One ear of a plastic alternator regulator sits well above its seat on the cast aluminium bracket, and an M5 screw tightened to 4,000 N has to pass through without loading the plastic. Measured down from the ear's upper face, the plastic round the screw ends at 5.3 mm and the bracket's seat is at 16 mm; the part is moulded into the ear, where three 1.6 mm mould pins on a 12 mm circle reach down to 2.4 mm to hold it. It carries no current, must not slip out of the ear, and meets salt spray and 100 °C air; 100,000 are needed each year.

With no current to carry, steel does the job more cheaply than brass. The sleeve is cold headed from C10C and pierced, then coated with black zinc flake against salt.

It runs from 0.2 mm above the ear's face down to the bracket, 16.2 mm in all, so the screw clamps only steel. The bore is 5.3 mm for M5. The shank is 8 mm outside: 4,000 / 28.2 mm² = 142 MPa. The head is 9 mm, for more bearing area under the screw.

A collar, 13 mm across and 1.6 mm thick, keys the sleeve in the plastic. Its top lies 2.4 mm below the ear's face, where the three mould pins press on it, so its upper outer edge stays square. The other edges have 0.2 mm radii. Nothing undercuts the shape along its axis, which suits heading.

CAD program (OpenSCAD, mm):

```openscad
// Sleeve.

$fn = 96;

PARTING = -2.4;
BORE = 5.3;  // ISO 273 fine clearance for the M5 screw

// stands proud, so the screw clamps steel and no plastic
SLEEVE_D = 8;
SLEEVE_HEAD_D = 9;
SLEEVE_TOP = 0.2;
SLEEVE_BOTTOM = -16;
SLEEVE_R = 0.2;

// keys the sleeve in the plastic; the mould's three pins bear on it
COLLAR_D = 13;
COLLAR_T = 1.6;

bore = BORE / 2;
head = SLEEVE_HEAD_D / 2;
collar = COLLAR_D / 2;
shank = SLEEVE_D / 2;
under = PARTING - COLLAR_T;

// Quarter arc of radius SLEEVE_R about [x, z]
function arc(x, z, from, to) =
    let (steps = $fn / 4)
    [for (i = [0 : steps])
        let (a = from + (to - from) * i / steps)
        [x + SLEEVE_R * cos(a), z + SLEEVE_R * sin(a)]];

corners = concat(
    arc(bore + SLEEVE_R, SLEEVE_TOP - SLEEVE_R, 90, 180),
    arc(bore + SLEEVE_R, SLEEVE_BOTTOM + SLEEVE_R, 180, 270),
    arc(shank - SLEEVE_R, SLEEVE_BOTTOM + SLEEVE_R, 270, 360),
    arc(shank + SLEEVE_R, under - SLEEVE_R, 180, 90),
    arc(collar - SLEEVE_R, under + SLEEVE_R, 270, 360),
    [[collar, PARTING]],  // square under the pins
    arc(head + SLEEVE_R, PARTING + SLEEVE_R, 270, 180),
    arc(head - SLEEVE_R, SLEEVE_TOP - SLEEVE_R, 0, 90)
);

module sleeve() {
    rotate_extrude()
        polygon(corners);
}

sleeve();
```
